- Moving plate of a small lift that lowers a 2.5 kg tying tool and pulls its trigger.
- Datum: centre of the slide block behind it; u away from the tool's jaw, v up.
- Block: M3 on 25 x 25, threads only 4 deep.
- Rack, behind: tapped M4 at (24, −32) and (24, 28).
- Tool saddle, flat against the front: M5 screws from the front at (4, 0) and (53, 0); 4 mm dowels at (0, 30) and (55, −28).
- Trigger rocker, behind: M6 pivot screw at (−58, −35.5). Its 8 mm pin passes through the plate at (−26, −35.5), rises 6 and must rest there when idle.
- Worst load: the jaw is pushed up with 185 N at u −95 while the rack pulls down 140 N at u 30.
- Splashes and cement dust; 120 a year.

Rack, rocker and saddle must agree with one another, so all their holes are milled in one set-up in a 6 mm plate of 6061-T6. It measures 132 x 100 mm, with the corner above the rocker cut off, since nothing is fixed there.

The saddle lies flat on the front, so no head may stand proud. The rack's screws are countersunk. The block's M3 heads sink 3.2 mm, which leaves 2.8 under them, and an M3 x 6 then enters the block by 3.2 of its 4 mm.

The load twists the plate on its block: 185 x 95 + 140 x 30 = 21.8 N m. Four screws 17.7 mm from the centre share it at 308 N each, about 61 MPa in shear. Pressed dowels, not the M5 screws, fix the saddle's place.

The pin's slot is 11 wide. Its floor is the rest, and its top leaves 1 mm beyond the 6 mm stroke.

The model, in CadQuery:

```python
"""Carriage, drawn flat with its front on top at z = 0. The block's centre is at (95, 160): x = u + 95, y = v + 160."""

import cadquery as cq

PLATE = 6
CLEAR = {3: 3.4, 4: 4.5, 5: 5.5, 6: 6.6, 8: 8.4}  # ISO 273 clearance holes
SINK_D = 9
DOWEL_PRESS = 3.97
BLOCK_HOLES = [(a, b) for a in (-12.5, 12.5) for b in (-12.5, 12.5)]
CARRIAGE = [(28, 108, 6), (160, 108, 4), (160, 208, 4), (76, 208, 6), (28, 150, 10)]
GUIDE_X = 95
BLOCK_Z = 160
RACK_SCREWS = [(119, 128), (119, 188)]
TRIGGER_TRAVEL = 6
ROCKER_PIVOT = (37, 124.5)
ROCKER_ARM = 32
PIN_X = ROCKER_PIVOT[0] + ROCKER_ARM
PIN_D = 8
GRIP_Z = 168
SADDLE_SCREWS = [(GUIDE_X + 4, GRIP_Z - 8), (148, GRIP_Z - 8)]
SADDLE_DOWELS = [(95, 190), (150, 132)]

CARRIAGE_BLOCK_SCREWS = [(GUIDE_X + a, BLOCK_Z + b) for a, b in BLOCK_HOLES]
BLOCK_SCREW_BORE = (6, 3.2)
PIN_SLOT = (
    cq.Workplane("XY", origin=(PIN_X, ROCKER_PIVOT[1] - PIN_D / 2, -PLATE))
    .box(PIN_D + 3, PIN_D + TRIGGER_TRAVEL + 1, PLATE, centered=(True, False, False))
    .edges("|Z")
    .fillet(3.5)
)  # the pin rests on its floor

plate = cq.Workplane("XY").polyline([(x, y) for x, y, _ in CARRIAGE]).close().extrude(-PLATE)
for x, y, radius in CARRIAGE:
    corner = cq.selectors.NearestToPointSelector((x, y, -PLATE / 2))
    plate = plate.edges("|Z").edges(corner).fillet(radius)

plate = (
    plate
    .pushPoints(CARRIAGE_BLOCK_SCREWS).cboreHole(CLEAR[3], *BLOCK_SCREW_BORE)
    .pushPoints(RACK_SCREWS).cskHole(CLEAR[4], SINK_D, 90)
    .pushPoints(SADDLE_SCREWS).hole(5)
    .pushPoints([ROCKER_PIVOT]).hole(6)
    .pushPoints(SADDLE_DOWELS).hole(DOWEL_PRESS)
    .cut(PIN_SLOT)
)

result = plate
```
